- Joins a drone's landing leg to the skid that it stands on.
- Skid: 20 mm tube, running straight through. This joint is permanent.
- Leg: 20 mm tube, square to the skid and in line with its axis, ending 16 mm from that axis. It must come out for replacement.
- Foam sleeves of 30 mm diameter carry the skid on the ground; one starts 20 mm to one side of the leg's axis. Nothing may touch the foam or the ground.
- A hard landing puts 52.5 N up through that sleeve, centred 72 mm from the leg. The leg leans 29° sideways.
- Grit and knocks, dry weather.
- 120 needed each year.

One joint is permanent and the other must open, so the two bores are treated differently. The skid is bonded into a closed ring 26 mm in diameter and 16 mm wide. The leg goes 26 mm deep into a slit barrel, and an M4 screw in a lug pinches it.

The landing load tries to rock the leg by 52.5 x 72 = 3.8 N m. The deep barrel resists most of this along its length; as the leg leans, the pinch holds the rest as twist.

The 1.5 mm slit cuts only the lug side. It runs out on the saw's radius before the ring, so tightening the screw doesn't strain the bond. The far jaw is tapped, which saves a nut.

It is milled from 6061-T6. Both bores are 20.15 mm, for a sliding fit on the leg and room for glue on the skid. The ring stays 2 mm above the ground and the barrel 7 mm from the foam.

The model, in CadQuery:

```python
"""Skid tee. The skid is bonded into the ring, along y; the leg comes in from +z, and the bolt in the lug pinches it alone."""

import cadquery as cq

M4 = 4
M4_CLEAR = 4.5
LEAD_IN = 0.5
SLIT = 1.5
TUBE_PLAY = 0.15  # drawn tube is within 0.1; it slides through a slit bore until its bolt is tightened, and leaves room for glue in a plain one
LEG_D = 20
FITTING_D = 26
BRANCH_FLOOR, BRANCH_MOUTH = 16, 42  # from the axis of the tube that runs through
SLIT_FROM = LEG_D / 2 - 1
TEE_RING, TEE_SLIT_END, TEE_SAW_D = 16, 23, 50  # the slit runs out on the saw's radius
LEG_BORE = LEG_D + TUBE_PLAY
SOCKET_T = 26.8
SOCKET_FILLET = 5.5
SOCKET_LUG, SOCKET_PINCH = (23, 12, 14), 18  # the lug's reach from the leg's axis, height and width

TEE_BOLT = (SOCKET_PINCH, -SOCKET_LUG[2] / 2, BRANCH_MOUTH - SOCKET_LUG[1] / 2)  # under the screw's head

shoulder = cq.Plane.XY(origin=(0, 0, FITTING_D / 2))


def socket_barrel():
    """The barrel and its lug, seen along the leg."""
    lug = cq.Workplane(shoulder).box(SOCKET_LUG[0] + 1, SOCKET_LUG[2], BRANCH_MOUTH, centered=(False, True, False))
    return (
        cq.Workplane(shoulder)
        .circle(FITTING_D / 2)
        .extrude(BRANCH_MOUTH)
        .union(lug)
        .edges("|Z")
        .edges("<X")
        .fillet(SOCKET_FILLET)
    )


def tee_outline():
    """The tee seen along the skid: the leg runs up z."""
    r = FITTING_D / 2
    lug_floor = BRANCH_MOUTH - SOCKET_LUG[1]
    return (
        cq.Workplane("XZ")
        .moveTo(-r, 0)
        .threePointArc((0, -r), (r, 0))
        .lineTo(r, lug_floor)
        .lineTo(SOCKET_LUG[0], lug_floor)
        .lineTo(SOCKET_LUG[0], BRANCH_MOUTH)
        .lineTo(-r, BRANCH_MOUTH)
        .close()
        .extrude(SOCKET_T / 2, both=True)
        .edges("|Y")
        .edges(cq.selectors.NearestToPointSelector((r, 0, lug_floor)))
        .fillet(SOCKET_FILLET)
        .edges("|Y")
        .edges(">X")
        .fillet(3)
    )


around_barrel = (
    cq.Workplane(shoulder)
    .rect(3 * FITTING_D, 2 * FITTING_D)
    .extrude(BRANCH_MOUTH)
    .cut(socket_barrel())
)
beside_ring = (
    cq.Workplane(shoulder)
    .rect(2 * FITTING_D, 2 * FITTING_D)
    .rect(2 * FITTING_D, TEE_RING)
    .extrude(-FITTING_D)
)
slit = (
    cq.Workplane("XZ")
    .center(SLIT_FROM + TEE_SAW_D / 2, (BRANCH_MOUTH + TEE_SLIT_END) / 2)
    .slot2D(BRANCH_MOUTH - TEE_SLIT_END + TEE_SAW_D, TEE_SAW_D, 90)
    .extrude(SLIT / 2, both=True)
)

tee = (
    tee_outline()
    .cut(around_barrel)
    .cut(beside_ring)
    # the skid's bore, from both ends
    .copyWorkplane(cq.Workplane("ZX", origin=(0, TEE_RING / 2, 0)))
    .cskHole(LEG_BORE, LEG_BORE + 2 * LEAD_IN, 90, TEE_RING / 2)
    .copyWorkplane(cq.Workplane("XZ", origin=(0, -TEE_RING / 2, 0)))
    .cskHole(LEG_BORE, LEG_BORE + 2 * LEAD_IN, 90, TEE_RING / 2)
    # the leg's socket
    .copyWorkplane(cq.Workplane("XY", origin=(0, 0, BRANCH_MOUTH)))
    .cskHole(LEG_BORE, LEG_BORE + 2 * LEAD_IN, 90, BRANCH_MOUTH - BRANCH_FLOOR)
    # the pinch bolt
    .copyWorkplane(cq.Workplane("XZ", origin=TEE_BOLT))
    .cboreHole(M4, M4_CLEAR, SOCKET_LUG[2] / 2)
    .cut(slit)
)

result = tee
```
